A short gear shaft in a robot's wrist runs in two ball bearings, 10 × 19 × 5 mm, in one 19 mm bore. On the shaft a collar 12.5 mm in diameter and 7 mm long keeps the inner rings apart. Nothing yet does the same for the outer rings, and that is this part's job.

The bore has a lip at one end and a retaining ring at the other, which hold the row together. Gear thrust is under 20 N. The part stands still while the collar turns inside it, in grease. It may touch the outer rings only; the bore's lip bears on them down to a diameter of 16.5 mm. Two shafts per robot make 1,200 a year.

The outer rings must stand as far apart as the inner ones, or the balls are pushed sideways. So the ring is 7 mm long, like the collar. Length is its one critical size, and I have it turned and parted off in one chucking, which keeps both faces square to the bore.

Outside it measures 18.9 mm, to drop into the 19 mm bore without jamming. Inside it is 16.5 mm: the 1.2 mm wall then bears on the outer rings alone and clears the turning collar by 2 mm all round.

The thrust is trivial for a face of 67 mm². Steel C45 is chosen because it keeps its length, where a plastic ring could creep or swell in grease. A plain ring has no wrong way round, so it needs no marks. It needs no drawn chamfers either, but all its edges must be deburred: a burr left by parting off would hold the outer rings too far apart, or break off into the bearings' grease.

The part in CadQuery (millimetres):

```python
"""Shaft spacer."""

import cadquery as cq

SHAFT_BEARING = (10, 19, 5)
SHAFT_COLLAR = (12.5, 7)
TRUNNION_LIP = (16.5, 2)

SHAFT_SPACER = (SHAFT_BEARING[1] - 0.1, TRUNNION_LIP[0], SHAFT_COLLAR[1])


def spacer(d, inside, long):
    return cq.Workplane("XY").circle(d / 2).circle(inside / 2).extrude(long)


result = spacer(*SHAFT_SPACER)
```
